- Runs lengthwise under a field carrier and holds the upright tube in which the rear axle swivels.
- Datum: the swivel axis; y forward, z up from the ground.
- At the rear it meets that upright tube, 56 mm in diameter, from z = 596 to 736.
- At y = 93 to 101 an upright plate joins it to the rear crossmember.
- At the front it bolts up against a level foot at z = 652, with two M12 bolts at y = 481 and 641. They stand upright in 18 mm sleeves that keep them from crushing a hollow part.
- The axle pushes up with 3.2 kN at y = −152. A blocked wheel also pulls it back, with 2.8 kN at z = 270 and 6 kN at z = 604.
- Steering parts sweep the space below z = 590.
- It works outdoors in mud. One per machine, 30 a year.

This is a beam held at the plate and at the front bolts, with its load overhanging the rear. The moment peaks at the plate: 3.2 kN × 249 mm = 0.8 kN m. A 50 × 50 × 4 tube in S355, with a section modulus of 9.5 cm³, works there at 84 MPa. A blocked wheel adds 1.1 kN m and 9 kN of tension, for about 220 MPa. The tube reaches down to z = 602, so it stays clear of the steering parts.

The rear end is coped to the 56 mm tube, so that the weld follows the joint all round. The side walls stop 15 mm from the axis. This leaves them blunt where a full cope would run out to a thin edge.

Two holes of 18.25 mm pass through top and bottom for the bolt sleeves.  The tube runs 50 mm past the last hole and is otherwise plain, so it needs only saw and drill.

The part in build123d (millimetres):

```python
"""Spine. Here z runs forward from the swivel axis, and x runs up from the tube's centre line, 627 above the ground."""

from math import cos, radians, sin, tan
from build123d import *

SIDES = (1, -1)  # right, left
DECK_TOP = 778
PLY = 12
FRAME_TOP = DECK_TOP - PLY
TUBE, LEG = 50, 40  # square tubes of the frame and of the legs
FRAME_LOW = FRAME_TOP - TUBE
REAR_Y = 365
MIDDLE_Y = 800
FRONT_Y = 1580
CROSS_X, RAIL_X = 920, 845  # end of the main crossmembers, centre of the side rails
INNER_X = RAIL_X - TUBE / 2
OUTRIGGER_L = 265
CARRIER_SLEEVE = 18
CRUSH_PLAY = 0.25
HINGE_X = 982
LEAF_FALL = 3
KNUCKLE_D = 18
BOARD_W = -KNUCKLE_D / 2  # underside of the leaf board
ARM_H = 50
ARM_B = 30
ARM_OUT = 660
ARM_W = BOARD_W - ARM_H / 2
STRINGER_H = 40
STRINGER_B = 25
STUB_IN = 505
STUB_OUT = 962
STUB_WALL = 4
STUB_CAP_T = 5
PIVOT_Z, BEAM_H, BEAM_X, SPLAY = 595, 80, 795, 15  # the legs clear the loaded deck when the axle stands on a rock stop
BEAM_TOP = PIVOT_Z + BEAM_H / 2
LEG_CUT_X = 857
LEG_TOP = (BEAM_X - LEG / 2 / cos(radians(SPLAY)), BEAM_TOP)  # x and z of the leg's centre line at its top
SLEEVE_D = 56
KING_Y = 239
SPINE_Z = 627
SPINE_START = 15
SPINE_END = 930
SPINE_BOLTS = 160
PLATE_T = 8
STAY_START = 21
LEG_LOW = 270
BRACE_Z, BRACE_RISE = 350, 30
TRIP_L = 565
LEVER = 30
LEVER_TAIL = 17
POST = 30
POST_WALL = 2.5
KINK_Z = 856
LEAN = 13
POST_CLEAR = 7
ROOF_Z = 1972
DUCT = (-60, 1040)  # along the post, from its kink
LOW = (Align.CENTER, Align.CENTER, Align.MIN)
X = Vector(1, 0, 0)


def holes(d, starts, way, depth):
    with Locations(*[Plane(start, z_dir=way) for start in starts]):
        Cylinder(d / 2, depth, align=LOW, mode=Mode.SUBTRACT)


def tube(w, h, wall, z0, z1, start=0, end=0):
    """Cold-formed tube along z, w across x; the ends are mitred about y."""
    with BuildSketch(Plane.XY.offset(z0 - w)) as ring:
        RectangleRounded(w, h, 2 * wall)
        RectangleRounded(w - 2 * wall, h - 2 * wall, wall, mode=Mode.SUBTRACT)
    extrude(ring.sketch, amount=z1 - z0 + 2 * w)
    split(bisect_by=Plane((0, 0, z0), z_dir=(-tan(radians(start)), 0, 1)), keep=Keep.TOP)
    split(bisect_by=Plane((0, 0, z1), z_dir=(-tan(radians(end)), 0, 1)), keep=Keep.BOTTOM)


BRACE_RUN = (FRAME_LOW - BRACE_Z) / sin(radians(BRACE_RISE))
BEAM_HALF = BEAM_X - LEG / cos(radians(SPLAY)) + (LEG_TOP[1] - PIVOT_Z) * tan(radians(SPLAY))
ARM_IN = (STUB_OUT + 2 * STUB_CAP_T - HINGE_X - ARM_W * sin(radians(LEAF_FALL))) / cos(radians(LEAF_FALL))
LEG_CUT = (LEG_CUT_X - LEG_TOP[0]) / sin(radians(SPLAY))  # the upright cut crosses the rear leg's centre line
TUBES = {
    "main crossmember": (TUBE, TUBE, 4, -CROSS_X, CROSS_X),
    "middle crossmember": (TUBE, TUBE, 3, -INNER_X, INNER_X),
    "post crossmember": (TUBE, TUBE, 4, -INNER_X, INNER_X),
    "side rail": (TUBE, TUBE, 3, REAR_Y + TUBE / 2, FRONT_Y - TUBE / 2),
    "outrigger": (TUBE, TUBE, 2, 0, OUTRIGGER_L),
    "drive leg": (LEG, LEG, 3, 0, FRAME_LOW - LEG_LOW),
    "brace": (LEG, LEG, 3, 0, BRACE_RUN, BRACE_RISE, BRACE_RISE - 90),
    "spine hanger": (TUBE, TUBE, 3, 0, FRAME_LOW - SPINE_Z - TUBE / 2 - PLATE_T),
    "spine": (TUBE, TUBE, 4, SPINE_START, SPINE_END - KING_Y),
    "kingpin stay": (LEG, LEG, 3, STAY_START, REAR_Y - TUBE / 2 - PLATE_T - KING_Y),
    "rear beam": (BEAM_H, LEG, 4, -BEAM_HALF, BEAM_HALF, SPLAY, -SPLAY),
    "rear leg": (LEG, LEG, 3, 0, LEG_CUT + 70, SPLAY),
    "trip lever": (LEVER, LEVER, 2, -LEVER_TAIL, TRIP_L + LEVER_TAIL),
    "hinge stub": (LEG, LEG, STUB_WALL, 0, STUB_OUT - STUB_IN),
    "leaf arm": (ARM_H, ARM_B, 3, ARM_IN, ARM_OUT, -LEAF_FALL),
    "leaf stringer": (STRINGER_H, STRINGER_B, 1.5, (REAR_Y - FRONT_Y + ARM_B) / 2, (FRONT_Y - REAR_Y - ARM_B) / 2),
    "post foot": (POST, POST, POST_WALL, FRAME_TOP + POST_CLEAR - KINK_Z, 0, 0, LEAN / 2),
    "post": (POST, POST, POST_WALL, 0, (ROOF_Z - KINK_Z) / cos(radians(LEAN)), -LEAN / 2, -LEAN),
    "cable duct": (POST, POST, 1.5, *DUCT),
}

with BuildPart() as part:
    tube(*TUBES["spine"])
    holes(SLEEVE_D, [(-TUBE / 2, 0, 0)], X, TUBE)  # coped to the kingpin tube
    holes(CARRIER_SLEEVE + CRUSH_PLAY, [(-TUBE / 2, 0, MIDDLE_Y - KING_Y + s * SPINE_BOLTS / 2) for s in SIDES], X, TUBE)

result = part.part
```
